We need 100 small blocks a year that clamp a belt onto a slide's carriage and carry the load above it. The datum is the carriage's centre on top of a grooved seat. The belt, 6 mm wide, lies along x, its back 0.63 mm up. Four M3 x 8 button screws go down at x = ±8, y = ±7.5 into threads that start 2.3 mm below the datum and are only 3 mm deep. A fence on the seat locates the block at y = 11. The load rests at 5.2 mm and covers the block. It is held by M3 screws at (2.5, ±7.5) and (-11.5, 0), up to 4 mm deep, and may pivot on a 3 mm pin at (-2, 0), pressed 4 mm in. The block passes through a slot with edges at y = ±12. At one end of travel a tab fills the corner beyond x = 10.7, y = -8.5, its own corner cut by 3 mm; allow 1.5 mm of overrun.

The block is 22 mm wide, which leaves 1 mm to each edge of the slot, and 26.5 mm long. A way under it, 6.4 mm wide and 0.55 deep, squeezes the belt's back by 0.08 mm, so the teeth can't lift out of the seat.

The load covers the clamping screws, so their heads sink into notches 2 mm deep. The 3.2 mm left under the heads puts 2.5 mm of each screw into the 3 mm threads, without bottoming.

Three M3 threads and the pin's hole go right through. Over the belt 4.65 mm of metal remains, so a 4 mm screw or pin stops short of it.

One corner is cut by 3 mm. It passes the tab by 1.6 mm, and by 0.5 mm with the overrun.

It is milled from 6061 bar, with all holes and notches from above and the belt's way from below, and anodised black.

The model, in OpenSCAD:

```openscad
// Riser.

$fn = 96;

CLEAR_3 = 3.4;  // clearance hole
TAP = 3;  // threads stand at their major diameter
MOUTH = 3.6;  // chamfer at the start of a thread
BREAK = 0.3;
RAIL_Z = 18;
BLOCK_H = 10;
BLOCK_HOLES = [for (x = [-8, 8], y = [-7.5, 7.5]) [x, y]];
FLAG_T = 0.5;
RISER_X0 = -14.5;
RISER_X1 = 12;
RISER_W = 22;
RISER_TOP = 35.5;  // it reaches up through the slot
RISER_CORNER = 3;
NOTCH_W = 6;  // for the heads of its screws
RISER_SINK = 2;
SEAT_Z = RAIL_Z + BLOCK_H + FLAG_T;
SEAT_T = 1.8;
RISER_H = RISER_TOP - SEAT_Z - SEAT_T;
BELT_WAY = [6.4, 0.55];  // under the riser; it squeezes the belt's back into the seat
RISER_TAPS = [[2.5, -7.5], [2.5, 7.5], [-11.5, 0]];
DOWEL_AT = [-2, 0];
DOWEL_D = 3;
eps = 0.01;

// A hole through the riser, with a 90 degree countersink at the top.
module bore(d, sink) {
    depth = (sink - d) / 2;
    translate([0, 0, -eps])
        cylinder(d = d, h = RISER_H + 2 * eps);
    translate([0, 0, RISER_H - depth])
        cylinder(r1 = d / 2, r2 = sink / 2 + eps, h = depth + eps);
}

module riser_outline() {
    polygon([
        [RISER_X0, -RISER_W / 2],
        [RISER_X1 - RISER_CORNER, -RISER_W / 2],
        [RISER_X1, -RISER_W / 2 + RISER_CORNER],
        [RISER_X1, RISER_W / 2],
        [RISER_X0, RISER_W / 2]
    ]);
}

module notch(x, y) {
    side = sign(y);
    length = RISER_W / 2 - abs(y) + NOTCH_W / 2 + eps;
    hull()
        for (cy = [y, side * RISER_W - y])
            translate([x, cy])
                circle(d = NOTCH_W);
    if (x > 0)
        translate([x, side > 0 ? y - NOTCH_W / 2 : -RISER_W / 2 - eps])
            square([RISER_X1 - x + eps, length]);
}

difference() {
    linear_extrude(RISER_H)
        riser_outline();

    translate([RISER_X0 - eps, -BELT_WAY[0] / 2, -eps])
        cube([RISER_X1 - RISER_X0 + 2 * eps, BELT_WAY[0], BELT_WAY[1] + eps]);

    // notches for the screws' heads; the two near the end are open to it
    translate([0, 0, RISER_H - RISER_SINK])
        linear_extrude(RISER_SINK + eps)
            for (p = BLOCK_HOLES)
                notch(p[0], p[1]);

    for (p = BLOCK_HOLES)
        translate([p[0], p[1], -eps])
            cylinder(d = CLEAR_3, h = RISER_H + 2 * eps);

    translate(DOWEL_AT)
        bore(DOWEL_D, DOWEL_D + 2 * BREAK);

    for (p = RISER_TAPS)
        translate(p)
            bore(TAP, MOUTH);
}
```
